- Bare conductor from a 12 kV busbar joint down to a fuse for a voltage transformer.
- Datum: x from the cabinet's left side, z up from the floor. Three stand in a row, 165 apart in depth.
- Top: it lies under the joint, against a face at z 1406, held by two M12 bolts at x 160 and 200. That face is flat up to x 220, where the bar above may bend down.
- Bottom: a post insulator's top at z 296, with an M8 thread at x 160. The fuse clip's seat must be at z 300.
- Earthed steel: the wall's face at x 2, and a deck's edge at x 248 near z 800. The deck's two beams cross from wall to wall at about that height, 135 before the first strip's middle and 134 behind the last one's. Keep 120 of air to all of them.
- The busbar's sleeve ends at x 115.
- Under 1 A in service; dry indoor air.
- Three per lineup, 900 a year.

Current decides nothing here; air does. The long vertical run has to pass between the wall and the deck's edge with 120 to each, and they are only 246 apart. With 4 mm strip centred on x 125 there is 121 on both sides. That 1 to spare holds only for a straight strip: one bend half a degree off bows the bolted run by 1.4. So once its bolts are tight, each run must be gauged for 120 to wall and deck, and dressed where it falls short. The fuse seat asks for the same 4 mm.

The strip is 25 wide, which leaves 140 between neighbouring phases, and 121.5 from the last of them to the deck's beam behind it. That is much more copper than 1 A needs, but the run is 1.1 m tall and should hold its shape by itself.

It is one piece with two bends of 6 mm inside radius, shaped like a C, so both ends turn back over their bolts. The top has two 13.5 mm holes and the foot one of 9. The vertical run stays 8 clear of the busbar's sleeve. Flat bar with rounded edges needs only bending and drilling, then tin at the joints.

The part in build123d (millimetres):

```python
"""Voltage tap."""

from build123d import *

FLOOR_Z = 80
CONE_LONG = 90
BAR_THICK = 10
BUS_CONE_Z = 1325
BUS_Z = BUS_CONE_Z + CONE_LONG + 1
INSULATOR_HIGH, TAP_THICK, TAP_X = 216, 4, 125  # the bare taps hang 120 clear of wall and deck
PALM_X = 160
PALM_PITCH = 40
CLIPS_X = (160, 330)
CLIP_Z = FLOOR_Z + INSULATOR_HIGH + TAP_THICK
TAP_WIDE = 25
TAP_EDGE = 1.5
TAP_BEND = 6
PALM_HOLE = 13.5


def window(size, *centres, radius=0):
    with BuildSketch() as sketch:
        with Locations(*(centres or [(0, 0)])):
            RectangleRounded(*size, radius) if radius else Rectangle(*size)
    return sketch.sketch


def rounds(d, *centres):
    with BuildSketch() as sketch:
        with Locations(*(centres or [(0, 0)])):
            Circle(d / 2)
    return sketch.sketch


def pad(sketch, axis, start, end, mode=Mode.ADD):
    """Extrudes a sketch along an axis. Its u and v are y, z along x; x, z along y; x, y along z."""
    low = min(start, end)
    plane = {"x": Plane.YZ.offset(low), "y": Plane.XZ.offset(-low), "z": Plane.XY.offset(low)}[axis]
    extrude(plane * sketch, abs(end - start), dir=[float(axis == a) for a in "xyz"], mode=mode)


def cut(sketch, axis, start, end):
    pad(sketch, axis, start, end, Mode.SUBTRACT)


def right(x, y, z, angle=0):
    return Pos(x, y, z) * Plane.YZ.location * Rot(0, 0, angle)


def bent_bar(wide, thick, edge, radius, line):
    """A flat bar with round edges, bent along a middle line of (x, z) that starts along x."""
    with BuildLine(Plane.XZ) as path:
        FilletPolyline(*line, radius=radius + thick / 2)
    sweep(right(line[0][0], 0, line[0][1]) * window((wide, thick), radius=edge), path.wire())


def voltage_tap_line():
    top, foot = BUS_Z - BAR_THICK - TAP_THICK / 2, CLIP_Z - TAP_THICK / 2
    return (PALM_X + PALM_PITCH + 18, top), (TAP_X, top), (TAP_X, foot), (CLIPS_X[0] + 14, foot)


with BuildPart() as tap:
    bent_bar(TAP_WIDE, TAP_THICK, TAP_EDGE, TAP_BEND, voltage_tap_line())
    cut(rounds(PALM_HOLE, (PALM_X, 0), (PALM_X + PALM_PITCH, 0)), "z", BUS_Z - BAR_THICK - TAP_THICK, BUS_Z)
    cut(rounds(9, (CLIPS_X[0], 0)), "z", CLIP_Z - TAP_THICK, CLIP_Z)

result = tap.part
```
